A driverless carrier looks ahead through a horizontal slot across its end wall, where a laser scanner hangs from above; this part closes the slot from below. Measured from the vehicle's middle, the 2 mm end wall's outer face lies at 750 mm. The body is 980 mm wide with 110 mm corner radii, and the wall below the slot ends 112 mm above the ground, level with this part's top. The slot's upright back wall stands at 670 to 672 mm and is welded to this part. The scanner's axis is at 700 mm, and light reflected from bright paint right under it would disturb it. A matt black sheet, 114 mm wide and 67 mm deep, is therefore bonded underneath, centred at 709.5 mm, and must show from above. Yearly need: 300.

Nothing here needs a bend, so the part is a flat laser-cut blank of 2 mm DC01, welded into the shell and powder coated with it. The outline follows the inside of the end wall with a 0.2 mm gap, which lets it drop in before welding.

The back edge lies at 664 mm. That leaves 6 mm behind the slot's back wall as a land for its weld.

Under the scanner I cut a window, 84 mm wide and running from 685 to 734 mm, so that the black sheet shows instead of paint. The front is an arc of 42 mm radius and the back is straight. The black sheet overlaps the window by 15 mm at each side and 9 mm at front and back, which is the bonding land. About 14 mm of steel remains ahead of the window, so the front edge stays in one piece.

The part in CadQuery (millimetres):

```python
"""Slot floor. x and y start at the vehicle's middle, with the end wall toward -y; z = 0 is the underside, 110 mm above the ground."""

import math

import cadquery as cq

SHEET = 2
WELD_GAP = 0.2
LENGTH, WIDTH, CORNER_R = 1500, 980, 110
SHELF_Y = 664
WELL_R, WELL_Y, WELL_BACK = 42, 692, 685


def end_plate(outer, back, thickness):
    """The front of the body's plan up to y = -back, offset inward by outer."""
    behind = (
        cq.Workplane("XY")
        .box(2 * WIDTH, 2 * LENGTH, thickness, centered=(True, False, False))
        .translate((0, -back, 0))
    )
    return (
        cq.Workplane("XY")
        .rect(WIDTH - 2 * outer, LENGTH - 2 * outer)
        .extrude(thickness)
        .edges("|Z")
        .fillet(CORNER_R - outer)
        .cut(behind)
    )


half_chord = math.sqrt(WELL_R**2 - (WELL_Y - WELL_BACK) ** 2)
well = (
    cq.Workplane("XY")
    .moveTo(-half_chord, -WELL_BACK)
    .threePointArc((0, -WELL_Y - WELL_R), (half_chord, -WELL_BACK))
    .close()
    .extrude(SHEET)
)

floor = end_plate(SHEET + WELD_GAP, SHELF_Y, SHEET).cut(well)

result = floor
```
